- Job: a stop on an upright plastic post, so that the clamp bands resting on it can't slide down.
- Post: ABS pipe, 48.3 mm outside. It can't be drilled. The stop goes on over the post's free lower end before the fitting below.
- Datum: the top face of that fitting's hub, 56 mm across.
- The lowest band's underside is 13.1 mm above the datum on four posts and 19 mm on a fifth. One part must serve all five, and can't count on touching the hub.
- Band: 48.3 mm inside, 53.7 mm outside.
- Load: 2,000 N straight down, when people tread close to the post on both bars that the bands carry.
- Foam covers the post to 68 mm across; stay within 60 mm.
- Indoors. Five a year.

The stop has to hold 2,000 N on a post that can't be drilled, so it is cemented on. That calls for ABS, which bonds to the pipe with solvent cement.

A drain coupling's hub already has the right section: a 48.4 mm bore over the 48.3 mm post, and 56 mm outside. A ring sawn from a spare one needs no other work. The band reaches out to 53.7 mm, so nearly its whole edge is supported.

The length is 13 mm, the most that fits the 13.1 mm gap on four of the posts. On the fifth it is set against the band and hangs on its cement. The joint area is π × 48.3 × 13 = 1,970 mm². At 2 MPa it bears 3.9 kN, nearly twice the load.

CAD program (CadQuery, mm):

```python
"""Band collar. A ring sawn off the hub of a spare coupling."""

import cadquery as cq

SOCKET_D = 48.4
HUB_D = 56
COLLAR_L = 13  # its cement bears 3.9 kN at 2 MPa

result = (
    cq.Workplane("XY")
    .circle(HUB_D / 2)
    .circle(SOCKET_D / 2)
    .extrude(COLLAR_L)
)
```
